One part is to provide all sixteen keys of a keypad, return them, and keep splashes off the board. Origin: keypad's middle, z from the board's face.

The front shell's face round the keys is at z 8.1. Its openings: round, 9.9 mm, at x ±7.3 and ±21.9, y 5.2 and -55.5; three more at radius 24.5 about (0, -29), at 0, 45 and 135°. On that centre sit a 13.9 mm opening and four arrow segments, radius 8.25 to 16.45, parted by 1.7 mm bars on the diagonals. A closed rib, 63 x 74.8 mm about (0, -25.3), presses down to z 1.2. Bosses 5 mm across stand at x ±26, y -4.5 and -46.

Each key closes an open contact on the board after 0.6 mm, at about 2 N. Ten lamps on the board shine forward beside the keys: 7.3 mm above the middles of the upper row's four keys and of the lower row's left three, and at radius 22 about (0, -29), at 180, 202 and 224°. 4,000 a year.

Silicone springs back for years and seals, so keys, springs and seal become one sheet, pressed in a shut mould.

The sheet is 63 x 76.9 mm and 1.5 thick. The shell's rib squeezes it by 0.3 mm, or 20%. Its four holes are 4.5 mm, stretched over the 5 mm bosses.

Under each key the sheet is hollowed to a web of 0.5 mm, which yields and returns. A carbon pill 4 mm across hangs 0.6 mm above the board and bridges the contact. The arrows and the middle key share one round hollow; four small posts between the arrows support it there.

Keys rise to z 9.4, so they stand 1.3 mm out of the face, with 0.25 mm play in their openings. Shallow grooves join the hollows, so air under a pressed key can escape. Over the lamps only a 0.5 mm skin remains, and light passes through. The force of 2 N is to be tested.

The model, in CadQuery:

```python
"""Key mat."""

import math
import cadquery as cq

DEPTH = 310
BOARD_T = 1.6
KEYPAD_Z = 290
KEYPAD_BOARD_Z = 9
KEYPAD_SCREWS = [(s * 26, y) for y in (-46, -4.5, 60.5) for s in (-1, 1)]
KEYPAD_BOSS_D = 5
KEY_D = 9.4
KEY_PITCH = 14.6
KEY_ROWS = (5.2, -55.5)
NAV_Y, OK_D, ARROW_R, ARROW_GAP = -29, 13.4, (8.5, 16.2), 2.2
SIDE_KEY_R, SIDE_KEY_ANGLES = 24.5, (135, 45, 0)
LAMP_RISE = 7.3
STATUS_R = 22
STATUS_ANGLES = (180, 202, 224)
LAMP_POCKET = (2.8, 1.6)
MAT, MAT_T, MAT_WEB, KEY_TRAVEL = (-31.5, 31.5, -63, 13.9), 1.5, 0.5, 0.6
KEY_WELL, NAV_WELL, MAT_VENT = 11.5, 39.5, (1, 0.3)
PILL_D, PILL_T = 4, 0.4  # a carbon pill under each key bridges its contact


def polar(radius, degrees, y=0):
    return radius * math.cos(math.radians(degrees)), y + radius * math.sin(math.radians(degrees))


def level(z):
    """Sketch plane x, y."""
    return cq.Workplane("XY", origin=(0, 0, z))


def pads(points, width, height, depth, radius):
    return level(0).pushPoints(points).rect(width, height).extrude(depth).edges("|Z").fillet(radius)


def discs(z, points, diameter, height):
    return level(z).pushPoints(points).circle(diameter / 2).extrude(height)


ROW_KEYS = [((k - 1.5) * KEY_PITCH, y) for y in KEY_ROWS for k in range(4)]
ROUND_KEYS = ROW_KEYS + [polar(SIDE_KEY_R, a, NAV_Y) for a in SIDE_KEY_ANGLES]
KEY_CENTRES = [*ROUND_KEYS, (0, NAV_Y), *(polar(sum(ARROW_R) / 2, 90 * k, NAV_Y) for k in range(4))]
LAMPS = [(x, y + LAMP_RISE) for x, y in ROW_KEYS[:7]] + [polar(STATUS_R, a, NAV_Y) for a in STATUS_ANGLES]
KEYPAD_BOARD_TOP = KEYPAD_BOARD_Z + BOARD_T
KEY_H = DEPTH - KEYPAD_Z - KEYPAD_BOARD_TOP - MAT_T

# the upper arrow key, between the two diagonal gaps
inner, outer = (45 + math.degrees(math.asin(ARROW_GAP / 2 / r)) for r in ARROW_R)
arrow = (
    level(MAT_T)
    .moveTo(*polar(ARROW_R[0], inner, NAV_Y))
    .lineTo(*polar(ARROW_R[1], outer, NAV_Y))
    .threePointArc(polar(ARROW_R[1], 90, NAV_Y), polar(ARROW_R[1], 180 - outer, NAV_Y))
    .lineTo(*polar(ARROW_R[0], 180 - inner, NAV_Y))
    .threePointArc(polar(ARROW_R[0], 90, NAV_Y), polar(ARROW_R[0], inner, NAV_Y))
    .close()
    .extrude(KEY_H)
    .edges("|Z").fillet(0.8)
    .faces(">Z").edges().fillet(0.6)
)
round_keys = discs(MAT_T, ROUND_KEYS, KEY_D, KEY_H).faces(">Z").edges().fillet(0.6)
ok_key = discs(MAT_T, [(0, NAV_Y)], OK_D, KEY_H).faces(">Z").edges().fillet(0.6)

mat = (
    level(0)
    .center((MAT[0] + MAT[1]) / 2, (MAT[2] + MAT[3]) / 2)
    .rect(MAT[1] - MAT[0], MAT[3] - MAT[2])
    .extrude(MAT_T)
    .edges("|Z").fillet(1)
    .cut(pads(ROUND_KEYS, KEY_WELL, KEY_WELL, MAT_T - MAT_WEB, 1.5))  # a thin web round each key yields and returns it
    .cut(discs(0, [(0, NAV_Y)], NAV_WELL, MAT_T - MAT_WEB))
    .union(discs(0, [polar(ARROW_R[1], 45 + 90 * k, NAV_Y) for k in range(4)], 1.5, MAT_T - MAT_WEB))
    .union(discs(KEY_TRAVEL, KEY_CENTRES, PILL_D, PILL_T))
    .union(round_keys)
    .union(ok_key)
)
for k in range(4):
    mat = mat.union(arrow.rotate((0, NAV_Y, 0), (0, NAV_Y, 1), 90 * k))

# the air under a key escapes to the others
row_vents = (
    level(0)
    .pushPoints([(0, y) for y in KEY_ROWS])
    .rect(3 * KEY_PITCH, MAT_VENT[0])
    .extrude(MAT_VENT[1])
)
cross_vent = (
    level(0)
    .center(0, sum(KEY_ROWS) / 2)
    .rect(MAT_VENT[0], KEY_ROWS[0] - KEY_ROWS[1])
    .extrude(MAT_VENT[1])
)
mat = (
    mat.cut(row_vents)
    .cut(cross_vent)
    .cut(pads(LAMPS, *LAMP_POCKET, MAT_T - MAT_WEB, 0.4))  # the lamps shine through a skin
    .cut(discs(0, KEYPAD_SCREWS, KEYPAD_BOSS_D - 0.5, MAT_T))  # stretched tight over the bosses
)

result = mat
```
